The bell is the turning top of a drone's motor: it joins shaft, magnet ring and propeller. Heights count from the top of the upper bearing.

- Shaft: a 10.02 mm land to press on, and a 14 mm head on top at 11 mm. The bell also rests on the bearing's inner ring, 13.8 mm outside, at 0.
- Magnet ring: 70 mm outside, 67 mm bore, top at 0.5 mm; its bore is free for 2 mm down.
- Windings: up to 1.7 mm high, between radii 22 and 30 mm.
- Stator core: 62 mm outside, top at -0.5 mm; it stands still inside the turning bell.
- Propeller hub: sits at 11 mm, with four M3 screws at (±4, ±12.6). Two 9 mm pin heads hang under it at radius 25 mm, down to 8 mm.
- Up to 6,500 rpm, 3 N m and 118 N of lift.
- Spray and dust.
- 12,000 a year.

Most of this shape only has to be light and stiff, while a few faces must run true. So it is die cast in A380, and the rim, spigot, nose and bore are then turned in one chucking, which keeps them on one axis.

The bore is 10.00 to 10.01 mm for a press on the shaft's land. A 66.96 mm spigot, 2 mm deep, centres the magnet ring for bonding. The nose is 13.4 mm across and touches only the bearing's inner ring.

The disc is 2.5 mm thick, and its top at 7.5 mm passes 0.5 mm under the pin heads. In the middle a 34 mm boss rises to the hub, with 7 mm of metal for the M3 threads. Six ribs stiffen the disc from below and fan the windings; they end 1.1 mm above them. Paint protects the cast underside and the turned outside, so it goes on after turning; bore, nose, spigot, threads and the seats of magnet ring and hub are masked.

The model, in build123d:

```python
"""Motor bell. The top of the upper bearing lies at z = 37. As cast it has stock on rim, nose and bore, and a longer boss to be chucked by."""

from math import radians, tan
from build123d import *

BEARING_BORE = 10
BEARING_RING_D = 13.8
TOWER_TOP = 37
STATOR_D = 62
BELL_D = 70
RING_BORE = 67
BELL_Z = 37.5
BELL_SPIGOT_Z = 35.5
BELL_CEILING, BELL_TOP, BELL_BOSS_D, BELL_GROOVES = 42, 44.5, 34, (39, 40.7, 42.4)
GROOVE_W, GROOVE_DEPTH = 0.6, 0.4
AIR_GAP = 0.4
HUB_Z = 48
HUB_SCREWS = [(x, y) for x in (-4, 4) for y in (-12.6, 12.6)]
Z = Vector(0, 0, 1)
ON_BASE = (Align.CENTER, Align.CENTER, Align.MIN)
CUT = Mode.SUBTRACT


def slope(angle):
    return tan(radians(angle))


def span(x0, x1, y0, y1):
    return [(x0, y0), (x1, y0), (x1, y1), (x0, y1)]


def level(points, z):
    return [(x, y, z) for x, y in points]


def facing(at, way):
    """A place at a point, with its z axis along way."""
    return Plane(at, z_dir=way).location


def outline(points, r=0, plane=Plane.XY):
    """A polygon with rounded corners."""
    with BuildSketch(plane) as shape:
        Polygon(*points, align=None)
        if r:
            fillet(shape.vertices(), r)
    return shape.sketch


def inset(points, by):
    """An anticlockwise polygon with each side moved inward."""
    moved = []
    for before, here, after in zip(points[-1:] + points[:-1], points, points[1:] + points[:1]):
        a, b = (Z.cross(Vector(q) - Vector(p)).normalized() for p, q in ((before, here), (here, after)))
        corner = Vector(here) + (a + b) * (by / (1 + a.dot(b)))
        moved.append((corner.X, corner.Y))
    return moved


def peg(at, way, length, d, draft=0, mode=Mode.ADD):
    """A round boss from one point, or from each of a list; draft narrows it along its way."""
    with Locations(*[facing(p, way) for p in (at if isinstance(at, list) else [at])]):
        if draft:
            Cone(d / 2, d / 2 - length * slope(draft), length, align=ON_BASE, mode=mode)
        else:
            Cylinder(d / 2, length, align=ON_BASE, mode=mode)


def bore(at, way, length, d, draft=0):
    peg(at, way, length, d, draft, CUT)


def pad(points, z0, z1, r=0, draft=0, mode=Mode.ADD, plane=Plane.XY):
    """An anticlockwise polygon raised or sunk from z0 to z1; draft narrows it toward z1."""
    if draft < 0:
        flare = abs(z1 - z0) * slope(-draft)
        points, z0, z1, r, draft = inset(points, -flare), z1, z0, r and r + flare, -draft
    sunk = z1 < z0
    with BuildPart() as prism:
        extrude(outline([(x, -y) for x, y in reversed(points)] if sunk else points, r), abs(z1 - z0), taper=draft)
    add(plane.offset(z0).location * Rot(180 * sunk, 0, 0) * prism.part, mode=mode)


def spun(profile, axis=Axis.Z, mode=Mode.ADD):
    """A profile of (radius, height) revolved about z, or of (x, radius) about x."""
    revolve(outline(profile, plane=Plane.XZ), axis, mode=mode)


machined = True

r, nose, rim = BELL_D / 2, BEARING_RING_D / 2 - 0.2, STATOR_D / 2 + 1.5 * AIR_GAP
under = [(nose + 0.3, 41), (15, 41), (16, BELL_CEILING), (rim - 1.4, BELL_CEILING), (rim - 0.3, BELL_CEILING - 1)]
with BuildPart() as bell:
    if machined:
        spun([(BEARING_BORE / 2, TOWER_TOP), (nose, TOWER_TOP), *under, (rim, BELL_SPIGOT_Z),
              (RING_BORE / 2 - 0.02, BELL_SPIGOT_Z), (RING_BORE / 2 - 0.02, BELL_Z), (r, BELL_Z), (r, BELL_TOP),
              (BELL_BOSS_D / 2, BELL_TOP), (BELL_BOSS_D / 2, HUB_Z), (BEARING_BORE / 2 + 0.5, HUB_Z), (BEARING_BORE / 2, HUB_Z - 0.5)])
        for z in BELL_GROOVES:
            spun(span(r - GROOVE_DEPTH, r + 1, z, z + GROOVE_W), mode=CUT)
        bore(level(HUB_SCREWS, HUB_Z), -Z, 8, 3)
    else:
        spun([(4.4, TOWER_TOP - 0.5), (nose - 0.04, TOWER_TOP - 0.5), *under, (rim + 0.03, BELL_SPIGOT_Z - 0.5),
              (r + 0.7, BELL_SPIGOT_Z - 0.5), (r + 0.4, BELL_TOP + 0.4), (BELL_BOSS_D / 2 + 0.7, BELL_TOP + 0.4),
              (BELL_BOSS_D / 2 + 0.4, HUB_Z + 5.5), (13.6, HUB_Z + 5.5), (13.2, HUB_Z + 0.5), (4, HUB_Z + 0.5)])
    # ribs, which also fan the windings
    for turn in range(0, 360, 60):
        pad(span(14, rim, -1, 1), BELL_CEILING + 0.5, 39.8, draft=3, plane=Plane.XY.rotated((0, 0, turn + 30)))

result = bell.part
```
